The hood carries a facade robot's brush and catches its used water, 3.9 l/min. It works pitched up 10°.

Datum: middle of its flat back; x along, y to the glass, z up.
- Brush: 140 x 1,032 mm, axis (y 125, z 0); it must reach the glass first.
- End plates: 2 mm, outer faces at x ±538, three 20 mm tabs each.
- Back plate screws: M4 at x ±206, ±220, z ±24; M5 on a 36 mm circle round (x 0, z −30); M5 at x −148, −90, z −32, 48.
- Rib rivets: x ±203, ±219 at (86, ±107), (104, ±111).
- Spray bar, sloping 45° at (22, 78): inlets x ±272; clips x ±110, ±215, screws 37 apart.
- Detergent inlet: (64, 103), x 0, screws x ±40.
- Drain M24: (101, −110), x 168. Cable gland M12: (22, −78), x 22.
- Nine splash-lip rivets: (129, 115), x to ±490.
- 20 a year.

The hood must be light, long and watertight below, so I fold it from one laser-cut blank of 1 mm 5052 aluminium, 1,104 mm long. There is then no seam along the gutter, and the folds stiffen the thin sheet.

The back is 112 mm high. A 45° facet above and below it leads to the top and the floor; the upper one gives the spray bar its slope. Top and floor flare by 10°. With the head pitched up 10° the floor lies level, and 76 mm out it turns up by 60° into a dam 54 mm long, 54 × sin 60° = 47 mm high. The dam's edge passes about 6 mm from the bristles, which at this pitch still stand 29 mm further out toward the glass.

The top runs on to 114 mm and is cut back at both ends. Notches take the end plates' tabs, so that the plates locate themselves for welding. The spray bar's inlets pass through slots with play, because they seal on the bar and not on the thin sheet.

The model, in CadQuery:

```python
"""Hood."""

import math
import cadquery as cq

SIDES = (-1, 1)  # left, right
CLEAR = {3: 3.4, 4: 4.5, 5: 5.5, 6: 6.6, 8: 9}  # clearance holes
RIVET_HOLE = 4.2
PILOT_PLAY = 0.2
PIVOT_Z = -30
PIVOT_PCD = 36
ACTUATOR_Z = 8
TRUNNION_X = -119
STRAP_SCREWS = (29, 40)
HOOD_T, HOOD_R, HOOD_END, HOOD_BACK, HOOD_BEVEL, HOOD_FLARE, HOOD_SKIRT = 1, 2, 552, 56, 44, 10, 114
GUTTER, DAM = 76, (54, 60)  # length and turn of the floor's edge, which holds the water and rides over a transom
BACK_SCREWS = [(x, z) for x in (206, 220) for z in (-24, 24)]
RIB_RIVETS = [(x, along) for x in (203, 219) for along in (43, 61)]
END_X = 538
END_T = 2
END_TAB = 20
LIP_TAPER = 490
STRIP_AT = 86
LIP_RIVETS = sorted({s * x for s in SIDES for x in (0, 150, 243, 398, LIP_TAPER)})
BAR_AT = 31
CLIP_XS = (-215, -110, 110, 215)
CLIP_SCREWS = 18.5
BANJO_X = 272
BANJO_SLOT = (46, 24)
SOAP_AT, SOAP_SCREWS, GLAND_AT = (0, 20), (-40, 40), (22, 31)
DRAIN_AT = (168, 58)
DRAIN_D = 24


def polar(r, angle):
    return r * math.cos(math.radians(angle)), r * math.sin(math.radians(angle))


def ring_of(r, count, start=0):
    return [polar(r, start + k * 360 / count) for k in range(count)]


def step(start, r, angle):
    """The point that lies r from start, in the direction of angle."""
    a, b = polar(r, angle)
    return start[0] + a, start[1] + b


def beside(points, t):
    """The corners of the line that runs t to the left of an open line."""
    ways = [(cq.Vector(*b) - cq.Vector(*a)).normalized() for a, b in zip(points, points[1:])]
    lefts = [cq.Vector(-w.y, w.x) for w in (ways[0], *ways, ways[-1])]
    return [(cq.Vector(*p) + (a + b) * (t / (1 + a.dot(b)))).toTuple()[:2] for p, a, b in zip(points, lefts, lefts[1:])]


def strip(points, t, r):
    """The section of a sheet with left bends only: its outer face runs through points, the metal lies to its left, inside radius r."""
    other = beside(points, t)
    section = cq.Sketch().polygon([*points, *other[::-1], points[0]])
    for outer, inner in list(zip(points, other))[1:-1]:
        for corner, radius in ((outer, r + t), (inner, r)):
            section.vertices(cq.selectors.NearestToPointSelector((*corner, 0))).fillet(radius).reset()
    return section


STRAP_FEET = [(a * STRAP_SCREWS[0], b * STRAP_SCREWS[1]) for a in SIDES for b in SIDES]
HOOD_CREASE = (HOOD_BEVEL, HOOD_BACK + HOOD_BEVEL)
SKIRT_EDGE, GUTTER_CREASE = (step(HOOD_CREASE, along, HOOD_FLARE) for along in (HOOD_SKIRT, GUTTER))
DAM_EDGE = step(GUTTER_CREASE, DAM[0], HOOD_FLARE - DAM[1])
HOOD_LINE = [SKIRT_EDGE, HOOD_CREASE, (0, HOOD_BACK)] + [(y, -z) for y, z in ((0, HOOD_BACK), HOOD_CREASE, GUTTER_CREASE, DAM_EDGE)]


def on_facet(start, angle, up):
    """A workplane on a facet's outer face: x along the hood, y away from the facet's first edge, z upward."""
    c, d = polar(1, angle + 90)
    return cq.Workplane(cq.Plane(origin=(0, start[0], up * start[1]), xDir=(1, 0, 0), normal=(0, up * c, d)))


def on_skirt(up):
    """The hood's top (1) or bottom (-1) facet."""
    return on_facet(HOOD_CREASE, HOOD_FLARE, up)


def on_bevel(up):
    """The hood's upper (1) or lower (-1) slanted facet."""
    return on_facet((0, HOOD_BACK), 45, up)


RIB_RIVET_SPOTS = [(s * x, along) for s in SIDES for x, along in RIB_RIVETS]
CLIP_SPOTS = [(x, BAR_AT + s * CLIP_SCREWS) for s in SIDES for x in CLIP_XS]
BACK_HOLES = [(CLEAR[4], [(s * x, z) for s in SIDES for x, z in BACK_SCREWS]), (CLEAR[5], [(x, PIVOT_Z + z) for x, z in ring_of(PIVOT_PCD / 2, 4, 45)]),
              (CLEAR[5], [(TRUNNION_X + x, ACTUATOR_Z + z) for x, z in STRAP_FEET])]

# one blank; each end plate's tabs rest in three notches, and its seam is welded tight round the gutter
plate = END_X - END_T
hood = cq.Workplane("YZ", origin=(-HOOD_END, 0, 0)).placeSketch(strip(HOOD_LINE, HOOD_T, HOOD_R)).extrude(2 * HOOD_END)

for s in SIDES:
    lip = [(s * LIP_TAPER, HOOD_SKIRT), (s * plate, GUTTER), (s * HOOD_END, GUTTER), (s * HOOD_END, HOOD_SKIRT)]
    hood = hood.cut(on_skirt(1).polyline(lip).close().extrude(-HOOD_T))

# the banjo passes clear, and seals on the spray bar
hood = hood.cut(on_bevel(1).pushPoints([(s * BANJO_X, BAR_AT) for s in SIDES]).slot2D(*BANJO_SLOT).extrude(-HOOD_T))

notch = (2 * (HOOD_END - plate), END_TAB + 2 * PILOT_PLAY)
hood = hood.cut(cq.Workplane("XZ").pushPoints([(s * HOOD_END, 0) for s in SIDES]).rect(*notch).extrude(-HOOD_T))
for up in SIDES:
    hood = hood.cut(on_skirt(up).pushPoints([(s * HOOD_END, GUTTER / 2) for s in SIDES]).rect(*notch).extrude(-up * HOOD_T))

for d, spots in BACK_HOLES:
    hood = hood.cut(cq.Workplane("XZ").pushPoints(spots).circle(d / 2).extrude(-HOOD_T))

for d, facet, up, spots in (
    (RIVET_HOLE, on_skirt, 1, RIB_RIVET_SPOTS + [(x, STRIP_AT) for x in LIP_RIVETS]),
    (RIVET_HOLE, on_skirt, -1, RIB_RIVET_SPOTS),
    (10.2, on_skirt, 1, [SOAP_AT]),
    (CLEAR[4], on_skirt, 1, [(x, SOAP_AT[1]) for x in SOAP_SCREWS]),
    (CLEAR[4], on_bevel, 1, CLIP_SPOTS),
    (DRAIN_D + 0.3, on_skirt, -1, [DRAIN_AT]),
    (12.3, on_bevel, -1, [GLAND_AT]),
):
    hood = hood.cut(facet(up).pushPoints(spots).circle(d / 2).extrude(-up * HOOD_T))

result = hood
```
